- Forms the outer wall of two O-ring grooves under the lid of an underwater box, and is the face the lid is bolted down on.
- Datum: centre of the box, x across, y forward.
- It lies on a flat rim 732 x 762, inside 4 mm box walls that need room for a weld along their top edge.
- Rim openings, corner radius 10: 668 x 134 centred at y = -282, and 668 x 530 at y = 84.
- O-rings: 4 mm cord, centred 5 outside each opening. Squeeze 20 to 30 per cent, groove no more than 85 per cent full. The inner groove walls are separate frames of the same height, with edges 2.25 outside the openings.
- M8 lid bolts at (±86, -366), (±258, -366), (±258, -198), (±258, 366), and x = ±351 with y = 0, ±150, ±300.
- M12 lifting eyes at (±86, -198) and (±86, 366).
- All these holes lie outside the O-rings, so none may open into the box. The rim is 15 thick: the M8 holes end blind, 11 deep in it, and a cap welded under the rim closes each M12 hole.
- 10 m depth; 30 a year.

A groove milled in a welded box of this size would need a large machine. A flat frame of sheet gives the same groove: its thickness is the depth, and the lid stops on it metal to metal, so the squeeze does not depend on the fitter.

With 3 mm S235 the 4 mm cord is squeezed by 25 per cent. The openings are cut 7.75 outside the rim's, which makes the groove 5.5 wide. The cord's 12.6 mm2 then fill 76 per cent of 16.5, and the rubber has somewhere to go.

Outside, the frame is 724 x 754. That leaves 4 mm of rim bare beside the box wall for its weld.

The web between the two rooms is 18.5 wide. An M12 eye leaves 3.25 each side, little, but the rim below carries the thread's load too. All 22 holes are drilled and tapped through the frame into the rim after welding, so the threads run on in line.

CAD program (CadQuery, mm):

```python
"""Seal frame. Welded on the rim and tapped with it. It is the outer wall of the seals' grooves, and the lid is bolted down on it metal to metal.
The box's centre lies at y = 400 here, and the frame's underside at z = 0."""

import cadquery as cq

LEFT, RIGHT = SIDES = (-1, 1)
HULL_Y0 = 185
BOX_W = 740
BOX_T = 4
BOX_BEND_R = 10
BOX_Y0 = 15
BOX_Y1 = 785
BOX_L, BOX_Y = BOX_Y1 - BOX_Y0, (BOX_Y0 + BOX_Y1) / 2
RIM_LAND = 17
OPENING_R = 10
GROOVE_AT = 5
GROOVE_W = 5.5
SEAL_FRAME_T = 3
BULKHEAD_Y = HULL_Y0  # parts the dry bay from the oil room
BOLT_EDGE = 19
LID_PITCH_X, LID_PITCH_Y = 172, 150
LID_ROWS = (BOX_Y0 + BOLT_EDGE, BULKHEAD_Y + RIM_LAND, BOX_Y1 - BOLT_EDGE)
OPENING_W = BOX_W - 2 * (BOLT_EDGE + RIM_LAND)
OPENINGS = [((rear + front) / 2, front - rear - 2 * RIM_LAND) for rear, front in zip(LID_ROWS, LID_ROWS[1:])]  # y and length, over the dry bay and the oil room
LIFTING_EYES = [(s * LID_PITCH_X / 2, y) for y in LID_ROWS[1:] for s in SIDES]
LID_BOLTS = [(k * LID_PITCH_X, y) for y in LID_ROWS for k in (-1.5, -0.5, 0.5, 1.5) if (k * LID_PITCH_X, y) not in LIFTING_EYES]
LID_BOLTS += [(s * (BOX_W / 2 - BOLT_EDGE), BOX_Y + k * LID_PITCH_Y) for s in SIDES for k in range(-2, 3)]


def box_plan(inset):
    return (
        cq.Sketch()
        .rect(BOX_W - 2 * inset, BOX_L - 2 * inset)
        .vertices()
        .fillet(BOX_BEND_R + BOX_T - inset)
        .reset()
    )


def opening(length, beyond=0):
    """One of the rim's openings, or the line that runs `beyond` outside it."""
    return (
        cq.Sketch()
        .rect(OPENING_W + 2 * beyond, length + 2 * beyond)
        .vertices()
        .fillet(OPENING_R + beyond)
        .reset()
    )


frame = cq.Workplane("XY", origin=(0, BOX_Y, 0)).placeSketch(box_plan(2 * BOX_T)).extrude(SEAL_FRAME_T)
for y, length in OPENINGS:
    frame = frame.cut(
        cq.Workplane("XY", origin=(0, y, 0))
        .placeSketch(opening(length, GROOVE_AT + GROOVE_W / 2))
        .extrude(SEAL_FRAME_T)
    )
frame = (
    frame.copyWorkplane(cq.Workplane("XY", origin=(0, 0, SEAL_FRAME_T)))
    .pushPoints(LID_BOLTS)
    .hole(8)
    .pushPoints(LIFTING_EYES)
    .hole(12)
)

result = frame
```
